A drone's arm folds down by 78° for transport, and its motor wires cross the joint inside a flexible conduit. The conduit is fixed in the arm and slides through a hole in the frame's block. This part lines that hole.

Measured along the hole's axis from the block's outer face:

- The hole is 26 mm in diameter and 15 mm deep, with a 1 mm chamfer at the outer face.
- The arm seats on the outer face, so nothing may stand proud of it.
- The conduit is 11 mm in diameter. It slides out by 35 mm or more as the arm folds, and bends down over the hole's outer end. The wires follow behind it.
- Folding is by hand, a few times a day, in dust and dew.
- 80 are needed a year.

The conduit must slide and bend without meeting an edge. That asks for a smooth, rounded throat in a material that doesn't scrape it, and 80 small rings a year don't pay for a mould. I print them in PA12. Printing leaves the surface rough, so the throat and both its curves must be rubbed or tumbled smooth before the ring is glued in.

The ring is 12 mm long, so it can sit 1 mm behind the arm's seating face and still lie within the 15 mm hole. Its outside is 25.8 mm, which leaves 0.1 mm all round for adhesive, and a 0.5 mm chamfer leads it in.

The throat is 14 mm across, 1.5 mm clear of the conduit on every side. Both its edges are rounded by 4.5 mm. The outer one carries the conduit's bend when the arm hangs down; the inner one keeps the wires that follow off a sharp corner. A 3 mm straight length remains between the two curves.

CAD program (CadQuery, mm):

```python
"""Conduit guide. Lines the root block's wire way with a bell mouth, over which the conduit slides.

z = 0 is the ring's outer end, which sits 1 mm inside the block's outer face; +z points out of the hole."""

import cadquery as cq

LEAD_IN = 0.5
BLOCK_BORE = 26
CONDUIT_D = 11
CONDUIT_GUIDE_L = 12


def turned(outline):
    """Revolves an outline of (radius, z) about the z axis."""
    return cq.Workplane("XZ").polyline(outline).close().revolve(360, (0, 0, 0), (0, 1, 0))


outer, throat, bell = BLOCK_BORE / 2 - 0.1, CONDUIT_D / 2 + 1.5, 4.5
guide = (
    turned([(throat, -CONDUIT_GUIDE_L), (outer - LEAD_IN, -CONDUIT_GUIDE_L), (outer, LEAD_IN - CONDUIT_GUIDE_L), (outer, 0), (throat, 0)])
    .edges(cq.selectors.RadiusNthSelector(0))
    .fillet(bell)
)

result = guide
```
